The swivelling half of a small caster under a classroom robot. Datum: its top face on the swivel axis (mm).

- Above: fifteen loose 3 mm balls on a radius of 7.5, centres 1.23 above the datum, under a fixed plate with its own groove.
- Through the middle: a fixed 6 mm pivot that it turns on. A retaining washer bears beneath it, out to a radius of about 5.2.
- Roller: 24 diameter, tread 13 wide, 14.4 over its hub. Its axis is 14.5 below the datum and 13.5 behind the pivot.
- Roller axle: 4 diameter, riveted over on the outside.
- Load: up to 7.3 N upward at the roller, from any direction as it swivels.
- Dry indoor floors. 40,000 a year.

Ball race, top and two legs in one piece suit a drawn pressing, and 40,000 a year pays for the die. I use 0.91 mm DC01, zinc-plated.

The top is round, 12 in radius, and necks in to legs 16.8 apart outside. Inside that leaves 15.0, so the roller's hub has 0.3 mm on each side. The ball groove is 0.27 deep with 20° flanks, which keeps the balls on their circle. The pivot hole is 6.2.

The sides are trimmed to a skirt, 4.7 deep at the front and deeper toward the legs; it stiffens the top against the roller's offset pull. The top reaches 14.6 mm behind the pivot and passes 1.6 above the roller. Each leg ends in an eye of 4 mm radius round a 4.1 hole. The axle presses there with 7.3 / (2 × 4 × 0.91) = 1 MPa.

CAD program (FreeCAD, mm):

```python
"""Caster fork. Its origin is on the swivel axis, in its top face; the legs trail toward -y."""

import FreeCAD as App
import Part
from FreeCAD import Vector
import math

RUN = 0.2  # play of a moulded or punched bore on its shaft
STEEL_T = 0.91
FORK_Z, FORK_R, FORK_W, FORK_NECK_R, FORK_BEND = 27.5, 12, 16.8, 4, 1.8
FORK_NOSE, EYE_R, SKIRT_SIDE, SKIRT_BACK = 14.6, 4, 7.5, 4.5
ROLLER_D = 24
TRAIL = 13.5
CASTER_LIFT = 1  # the roller's height above the floor while the robot stands level and unladen on its two driven wheels; sag under load and play take up 0.85 of it
FORK_DROP = FORK_Z - CASTER_LIFT - ROLLER_D / 2
AXLE_D = 4
BALL_D = 3
RACE_R = 7.5
RACE_BEND = BALL_D / 2 + 0.1 + STEEL_T / 2  # radius of the grooves at mid-thickness
FORK_FLANK = 20
GROOVE_W = 1.1
GROOVE_END = RACE_R + GROOVE_W + 0.5
KING_D = 6
RIVET_PLAY = 0.1


def fillet_polyline(points, radii):
    """The edges of an open polyline, with one radius for each of its inner corners."""
    edges, start = [], points[0]
    for before, corner, after, radius in zip(points, points[1:], points[2:], radii):
        u, v = (before - corner).normalize(), (after - corner).normalize()
        half = u.getAngle(v) / 2
        first = corner + u * (radius / math.tan(half))
        last = corner + v * (radius / math.tan(half))
        middle = corner + (u + v).normalize() * (radius / math.sin(half) - radius)
        edges += [Part.makeLine(start, first), Part.Arc(first, middle, last).toShape()]
        start = last
    edges.append(Part.makeLine(start, points[-1]))
    return edges


def pressed_section(points, radius):
    """The half section of a round steel pressing, from points (r, z) at mid-thickness."""
    points = [Vector(r, 0, z) for r, z in points]
    runs = [(b - a).normalize() for a, b in zip(points, points[1:])]
    normals = [Vector(-d.z, 0, d.x) for d in runs]
    miters = [(m + n) * (1 / (1 + m.dot(n))) for m, n in zip(normals[:1] + normals, normals + normals[-1:])]
    turns = [1 if d.dot(n) > 0 else -1 for d, n in zip(runs, normals[1:])]
    upper = [p + m * (STEEL_T / 2) for p, m in zip(points, miters)]
    lower = [p - m * (STEEL_T / 2) for p, m in zip(points, miters)]
    edges = fillet_polyline(upper, [radius + turn * STEEL_T / 2 for turn in turns])
    edges.append(Part.makeLine(upper[-1], lower[-1]))
    edges += fillet_polyline(lower[::-1], [radius - turn * STEEL_T / 2 for turn in turns[::-1]])
    edges.append(Part.makeLine(lower[0], upper[0]))
    return Part.Face(Part.Wire(edges))


def fork_form(inset, depth, nose):
    """The drawn shape of the fork, less inset all round: round about the swivel, necked in to the legs."""
    r, half, neck = FORK_R - inset, FORK_W / 2 - inset, FORK_NECK_R + inset
    neck_y = -math.sqrt((r + neck) ** 2 - (half + neck) ** 2)
    blend_x, blend_y = (half + neck) * r / (r + neck), neck_y * r / (r + neck)
    turn = math.acos((half + neck) / (r + neck)) / 2
    mid_x, mid_y = half + neck - neck * math.cos(turn), neck_y + neck * math.sin(turn)
    z = -inset
    legs = Part.makePolygon([Vector(-half, neck_y, z), Vector(-half, -nose, z), Vector(half, -nose, z), Vector(half, neck_y, z)])
    outline = [
        Part.Arc(Vector(blend_x, blend_y, z), Vector(0, r, z), Vector(-blend_x, blend_y, z)).toShape(),
        Part.Arc(Vector(-blend_x, blend_y, z), Vector(-mid_x, mid_y, z), Vector(-half, neck_y, z)).toShape(),
        *legs.Edges,
        Part.Arc(Vector(half, neck_y, z), Vector(mid_x, mid_y, z), Vector(blend_x, blend_y, z)).toShape(),
    ]
    form = Part.Face(Part.Wire(outline)).extrude(Vector(0, 0, inset - depth))
    rim = [e for e in form.Edges if e.CenterOfMass.z > z - 0.01 and e.CenterOfMass.y > 0.1 - nose]
    return form.makeFillet(FORK_BEND + STEEL_T - inset, rim)


def fork_groove(start):
    """The fork's top from radius start to just beyond its ball groove."""
    mid = -STEEL_T / 2
    return pressed_section([(start, mid), (RACE_R - GROOVE_W, mid), (RACE_R, mid - GROOVE_W * math.tan(math.radians(FORK_FLANK))), (RACE_R + GROOVE_W, mid), (GROOVE_END, mid)], RACE_BEND)


def fork_side():
    """The outline that legs and skirt are trimmed to, seen along the axle."""
    eye = Vector(0, -TRAIL, -FORK_DROP)
    nose, waist = Vector(0, -FORK_NOSE, 0), Vector(0, -1, -SKIRT_SIDE)
    tangent_points = []
    for p, s in ((nose, 1), (waist, -1)):
        turn = App.Rotation(Vector(1, 0, 0), s * math.degrees(math.acos(EYE_R / (p - eye).Length)))
        tangent_points.append(eye + turn.multVec((p - eye).normalize()) * EYE_R)
    front, back = tangent_points
    corner = Vector(0, FORK_R + 1, -SKIRT_BACK)
    edges = Part.makePolygon([front, nose, Vector(0, -FORK_NOSE, 1), Vector(0, FORK_R + 1, 1), corner]).Edges
    edges += fillet_polyline([corner, waist, back], [2 * EYE_R])
    edges.append(Part.Arc(back, eye + Vector(0, 0, -EYE_R), front).toShape())
    return Part.Face(Part.Wire(edges))


fork = fork_form(0, FORK_Z, 2 * TRAIL)
fork = fork.cut(fork_form(STEEL_T, FORK_Z, 2 * TRAIL))
side = fork_side().translated(Vector(-(FORK_R + 1), 0, 0))
fork = fork.common(side.extrude(Vector(2 * (FORK_R + 1), 0, 0)))
fork = fork.cut(Part.makeCylinder(GROOVE_END, 3 * STEEL_T, Vector(0, 0, -1.5 * STEEL_T)))
groove = fork_groove((KING_D + RUN) / 2).revolve(Vector(0, 0, 0), Vector(0, 0, 1), 360)
fork = fork.fuse(groove).removeSplitter()
fork = fork.cut(Part.makeCylinder((AXLE_D + RIVET_PLAY) / 2, 2 * (FORK_R + 1), Vector(-(FORK_R + 1), -TRAIL, -FORK_DROP), Vector(1, 0, 0)))

result = fork
Part.show(result)
```
